- Job: the bearing housing for a beam that rocks across the front of a warehouse vehicle and carries its two front casters.
- Carrier: an upright cross rib of S355, 10 mm thick. Its front face is the datum; the pivot axis stands square to it. The rib can be holed to suit.
- Bearings: two dry flanged bushes, 20 x 23 x 11.5 mm, flange 30 x 1.5 mm, one from each end, for a 20 mm pin.
- Load: up to 3 kN upward, acting up to 74 mm in front of the datum when the casters swivel forward.
- Motion: 2.5 degrees each way, slow.
- Room: a shaft passes overhead, so stay within 18 mm of the pivot axis. About 40 mm is free behind the datum.
- Dry, dusty, never greased.
- 500 a year.

The load hangs in front of the rib, so the two bushes work as a couple and their spacing matters most. A length of 32 mm puts their centres 22 mm apart. The front bush then takes 3 x (74 + 27) / 22 = 13.8 kN, or 69 MPa on 20 x 10 mm. A boss just long enough for both bushes, 20 mm, would bring that to 27 kN.

It is turned from S355, which welds readily to the rib. A 30 mm spigot, 10 mm long, fills the rib's hole and centres the boss. Behind it the body grows to 32 mm, and this 1 mm shoulder stops against the rib's back. At a 16 mm radius it stays under the shaft overhead.

The 23 mm bore is reamed after welding, because the heat pulls it out of round. Its 1.5 mm chamfers clear the bend at each bush's flange.

The model, in CadQuery:

```python
"""Rocker boss, stood on its front end: z = 0 is the rib's front face, and z runs to the rear along the pivot axis."""

import cadquery as cq

LEAD = 0.5  # lead-in of bores and shaft ends
PLATE_10 = 10  # the rib's thickness, and so the spigot's length
BUSH_D = 23
BUSH_WALL = 1.5  # ISO 3547: a flanged bush's seat clears the bend of its flange
BOSS_D, BOSS_SPIGOT, BOSS_L = 32, 30, 32


def make_rocker_boss():
    spigot = cq.Workplane("XY").circle(BOSS_SPIGOT / 2).extrude(PLATE_10).faces("<Z").edges().chamfer(LEAD)
    body = cq.Workplane("XY", origin=(0, 0, PLATE_10)).circle(BOSS_D / 2).extrude(BOSS_L - PLATE_10)
    return (
        spigot.union(body)
        .cut(cq.Workplane("XY").circle(BUSH_D / 2).extrude(BOSS_L))
        .edges("%CIRCLE")
        .edges(cq.selectors.RadiusNthSelector(0))
        .chamfer(BUSH_WALL)
    )


result = make_rocker_boss()
```
